- Half of the hinge between a box and its lid. The same part must serve on both, turned end for end.
- Datum: hinge axis, lid shut.
- Box wall: flat face 3.25 mm to one side of the axis, from 2.7 mm below it downward; 203.2 mm long.
- Lid skirt: inner face 1.75 mm to the same side, from 6 to 12 mm above the axis.
- Pin: 3.2 mm diameter.
- Load: a squeezed gasket pulls the hinge apart with 87 N, spread along it. The lid swings 187 degrees.
- Painted surroundings, dust, splashes.
- 2,400 a year.

The two mating faces are 1.5 mm apart, so a 1.5 mm leaf lies with one face on the box and, turned over, with the other face on the skirt. One part then does for both.

It is a strip of S235, notched by laser into eight tongues that are curled through 290 degrees. The curl's 3.5 mm bore gives the pin 0.3 mm of play. Knuckles are 12.1 mm long at 25 mm pitch, so the two leaves interleave with 0.4 mm gaps, which leaves room for error in welding.

Each knuckle carries 87/8 = 11 N. At 2.5 mm from the axis, that bends the start of the curl by 27 N mm, or 6 N/mm² in a section 12.1 x 1.5 mm. The curl need not be closed by welding.

The flat reaches 12 mm from the axis and so overlaps the skirt by 6 mm for its welds.

CAD program (build123d, mm):

```python
"""Hinge leaf."""

from build123d import *

LEAF_T, LEAF_W, CURL_R, CURL = 1.5, 12, 1.75, 290
HINGE_L, KNUCKLES, KNUCKLE_PLAY = 200, 8, 0.4
KNUCKLE_R, KNUCKLE_PITCH = CURL_R + LEAF_T, HINGE_L / KNUCKLES
KNUCKLE_L = KNUCKLE_PITCH / 2 - KNUCKLE_PLAY
KNUCKLE_Y = [(KNUCKLE_PLAY - HINGE_L) / 2 + i * KNUCKLE_PITCH for i in range(KNUCKLES)]
DOWN = (Align.CENTER, Align.CENTER, Align.MAX)

with BuildPart() as part:
    with BuildSketch(*[Plane.XZ.offset(-y) for y in KNUCKLE_Y]):
        with BuildLine():
            middle = CURL_R + LEAF_T / 2
            Line((middle, -KNUCKLE_R), (middle, 0))
            CenterArc((0, 0), middle, 0, CURL)
        trace(line_width=LEAF_T)
    extrude(amount=KNUCKLE_L, dir=(0, 1, 0))
    with Locations((middle, 0, -KNUCKLE_R)):
        Box(LEAF_T, HINGE_L - KNUCKLE_PLAY, LEAF_W - KNUCKLE_R, align=DOWN)

result = part.part
```
